- Closes each end of the welded square tube that carries a take-out robot.
- Tube: S235 steel, 200 × 200 mm outside, 5 mm wall, inside corners of 7 mm radius.
- The cap's outer face lies 2 mm inside the tube's end, and it is joined to all four walls.
- It carries no working load, only knocks from trucks and pallets.
- The tube is welded all over, washed and painted after the caps are on. Trapped air must get out and water must drain.
- Indoor factory air.
- 800 a year.

The cap has to fill the tube's end and still let it breathe. I cut it by laser from 5 mm S235, the same thickness and steel as the tube's wall, so both sides of the weld heat alike. It is a 187 mm square, and the 2 mm recess leaves a ledge for the weld. The tube is nominally 190 mm wide inside, but one that comes 0.8% under size with a wall 10% over, as mills may deliver it, has only 187.4 mm, and a cap of the full 190 mm won't go in. At 187 mm it does, and in a tube of nominal size it leaves 1.5 mm a side for the weld to bridge.

The vent costs nothing. I round the corners to 12 mm where the tube has 7 mm, which with the smaller square leaves a slit of about 4 mm across each corner. The welds run along the four flats and stop short of the slits. Air escapes there during welding and drying, and water drains from the lower two. No hole has to be drilled or plugged.

The part in build123d (millimetres):

```python
"""Beam cap."""

from build123d import *

BACK = Vector(0, 1, 0)
WEB_T = 5
BEAM_W = 200
BEAM_WALL = 5
BEAM_R = 12
BEAM_CAP_PLAY = 3


def rounded(plane, middle, w, h, radius):
    with BuildSketch(plane) as sketch:
        with Locations(middle):
            RectangleRounded(w, h, radius) if 2 * radius < min(w, h) else SlotOverall(max(w, h), min(w, h), rotation=90 * (h > w))
    return sketch.sketch


def across(y):
    """The upright plane at y, with x to the right and z up."""
    return Plane.XZ.offset(-y)


with BuildPart() as part:
    side = BEAM_W - 2 * BEAM_WALL - BEAM_CAP_PLAY  # enters the narrowest tube that mills deliver
    extrude(rounded(across(0), (0, BEAM_W / 2), side, side, BEAM_R), WEB_T, dir=BACK)  # the open corners vent the tube

result = part.part
```
